From the chest to the left flank, this strap continues a shoulder strap to a cam buckle. Its datum is the start of its seam on the 25 mm shoulder strap, where 40 mm is free for a lap. An elastic beside it ends at 138 mm when the wearer stands upright, and its last 25 mm must be sewn to this strap. The elastic works alone until it has stretched 33 mm further; then this strap takes 200 N. The buckle faces about 60 degrees further round toward the flank than the seam. It passes webbing of 1.5 mm through a gap of 1.7 mm, and must take in 80 mm and let out 120 mm without coming off. Five a year.

The strap has to be longer than the elastic beside it, by exactly the stretch that the elastic may use alone. Between its two seams I lay the 25 mm polyester webbing in two waves about 20 mm high, which store 33 mm. When they are pulled flat, the webbing carries 200/(25 × 1.5) = 5.3 MPa.

The waves also do the turning. Their folds slant by 9 degrees, alternately left and right, and together they twist the strap by about 60 degrees, so the buckle lies flat on the flank without a separate twist.

Past the elastic's seam there is 80 mm to take in and 120 mm to let out. The end is then folded back and sewn. At 3.1 mm it can't pass the buckle's 1.7 mm gap. The cut length is about 443 mm.

The part in FreeCAD (millimetres):

```python
"""Left front strap."""

import math
import FreeCAD as App
import Part
from FreeCAD import Vector

WEB_W = 25
WEB_T = 1.5
PLY = WEB_T + 0.1  # from one layer of a sewn lap to the next
BAR_R = 2
FOLD_R = 1.5 * WEB_T
BUCKLE_L = 44
CAM_X = 13
SHOULDER_TAKE_UP, SHOULDER_LET_OUT = 80, 120  # from the setting that gives this wearer 20 N
FRONT_LAP = 40
ELASTIC_LAP = 25
ELASTIC_TO = 113
SLACK_WAVES, SLACK_H, SLACK_R, SLACK_SLANT, SLACK_LIFT = 2, 20, 5, 9, 3  # its slanted waves turn the strap from the chest to the flank
HEM_L, HEM_SLANT = 12, 20  # the sewn-back end, too thick to pass the buckle


def arc(turn, radius):
    return math.radians(abs(turn)) * radius, turn


def stepped(length, turn):
    if not turn:
        return App.Placement(Vector(length, 0, 0), App.Rotation())
    side = length / math.radians(turn)
    return App.Placement(Vector(0, 0, 0), App.Rotation(Vector(0, 0, 1), turn), Vector(0, side, 0))


def run_of(steps):
    return sum(length for length, _ in steps)


def reeved(*bars):
    """The steps of a strap round bars (x, y, radius): positive turns left, and the two ends have radius 0."""
    runs = []
    for (x0, y0, r0), (x1, y1, r1) in zip(bars, bars[1:]):
        span = math.hypot(x1 - x0, y1 - y0)
        runs.append((math.sqrt(span**2 - (r1 - r0) ** 2), math.degrees(math.atan2(y1 - y0, x1 - x0) - math.asin((r1 - r0) / span))))
    steps = [(runs[0][0], 0)]
    for (_, before), (length, after), (_, _, r) in zip(runs, runs[1:], bars[1:]):
        steps += [arc(math.copysign((after - before) * math.copysign(1, r) % 360, r), abs(r)), (length, 0)]
    return steps


def hem(ply):
    """The steps of an end that is turned back to the left, until it lies ply off the strap."""
    ramp = (2 * FOLD_R * math.cos(math.radians(HEM_SLANT)) - ply) / math.sin(math.radians(HEM_SLANT))
    return [arc(180 + HEM_SLANT, FOLD_R), (ramp, 0), arc(-HEM_SLANT, FOLD_R)]


def reach_back(steps):
    place = App.Placement()
    for step in steps:
        place = place * stepped(*step)
    return -place.Base.x


def fold_frame(fold):
    return App.Placement(Vector(fold[0], fold[1], 0), App.Rotation(Vector(0, 0, 1), fold[2]))


def fold_width(fold):
    return arc(*fold[3:])[0]


def rolled(fold, share=1):
    """The fold's frame, carried round that share of its turn."""
    side = math.copysign(fold[4], fold[3])
    turned = App.Placement(Vector(0, 0, side), App.Rotation(Vector(0, 1, 0), -fold[3] * share))
    return fold_frame(fold) * turned * App.Placement(Vector(-fold_width(fold) * share, 0, -side), App.Rotation())


def square_folds(steps, x=0):
    """A fold for each turn of a strap's steps, from x on. Gives the folds and where they end."""
    folds = []
    for length, turn in steps:
        if turn:
            folds.append((x, 0, 0, turn, length / math.radians(abs(turn))))
        x += length
    return folds, x


def across(fold, run):
    """The strap's two edge points on the line at that run into the fold, in the fold's frame."""
    slant = math.radians(fold[2])
    return [Vector(run, (y - run * math.sin(slant)) / math.cos(slant), 0) for y in (-WEB_W / 2, WEB_W / 2)]


def flat_piece(place, start, end, low, high):
    corners = [start[0], end[0], end[1], start[1], start[0]]
    outline = Part.makePolygon([place.multVec(p + Vector(0, 0, low)) for p in corners])
    return Part.Face(outline).extrude(place.Rotation.multVec(Vector(0, 0, high - low)))


def bent_piece(place, fold, low, high):
    width = fold_width(fold)
    sections = []
    for f in (0, 0.25, 0.5, 0.75, 1):
        a, b = across(fold, f * width)
        down, up = Vector(0, 0, low), Vector(0, 0, high)
        at = place * rolled(fold, f)
        sections.append(Part.makePolygon([at.multVec(p) for p in (a + down, b + down, b + up, a + up, a + down)]))
    if fold[2]:
        return Part.makeLoft(sections, True, False)
    at = place * fold_frame(fold)
    centre = at.multVec(Vector(0, 0, math.copysign(fold[4], fold[3])))
    axis = at.Rotation.multVec(Vector(0, -math.copysign(1, fold[3]), 0))
    return Part.Face(sections[0]).revolve(centre, axis, abs(fold[3]))


def draped(length, low, high, folds):
    """A flat strap as a layer from low to high, rolled through each fold in turn."""
    pieces = []
    place = App.Placement()
    start = [Vector(0, -WEB_W / 2, 0), Vector(0, WEB_W / 2, 0)]
    for fold in folds:
        frame = fold_frame(fold)
        end = [frame.multVec(p) for p in across(fold, 0)]
        pieces.append(flat_piece(place, start, end, low, high))
        pieces.append(bent_piece(place, fold, low, high))
        start = [frame.multVec(p) for p in across(fold, fold_width(fold))]
        place = place * rolled(fold) * frame.inverse()
    end = [Vector(length, -WEB_W / 2, 0), Vector(length, WEB_W / 2, 0)]
    pieces.append(flat_piece(place, start, end, low, high))
    return pieces[0].multiFuse(pieces[1:]).removeSplitter()


HEM = [*hem(PLY), (HEM_L, 0)]
SLACK_PITCH = (ELASTIC_TO - FRONT_LAP - SLACK_R) / (2 * SLACK_WAVES)
FRONT = reeved(
    (0, PLY, 0),
    *[(FRONT_LAP + SLACK_R + k * SLACK_PITCH, *((SLACK_H - SLACK_R, -SLACK_R) if k % 2 else (PLY + SLACK_R + (SLACK_LIFT if k else 0), SLACK_R))) for k in range(2 * SLACK_WAVES)],
    (ELASTIC_TO, SLACK_R, SLACK_R),
    (ELASTIC_TO + ELASTIC_LAP, 0, 0),
)
LAP_STEP = [arc(-HEM_SLANT, FOLD_R), ((PLY - 2 * FOLD_R * (1 - math.cos(math.radians(HEM_SLANT)))) / math.sin(math.radians(HEM_SLANT)), 0), arc(HEM_SLANT, FOLD_R)]  # past the lap it steps into the elastic's line
BUCKLE_RUN = run_of(FRONT) + SHOULDER_TAKE_UP + CAM_X + BAR_R  # pulled right in, the lap meets the cam


def front_folds(side):
    """The waves of the slack, the step and the sewn-back end. Gives the folds and the cut length."""
    waves, lap_end = square_folds(FRONT)
    slack = [(x, y, side * math.copysign(SLACK_SLANT, turn), turn, radius) for x, y, _, turn, radius in waves]
    end, length = square_folds(HEM, BUCKLE_RUN + BUCKLE_L / 6 + SHOULDER_LET_OUT + reach_back(HEM))
    return [*slack, *square_folds(LAP_STEP, lap_end)[0], *end], length


side = -1

folds, length = front_folds(side)

result = draped(length, -WEB_T / 2, WEB_T / 2, folds)
Part.show(result)
```
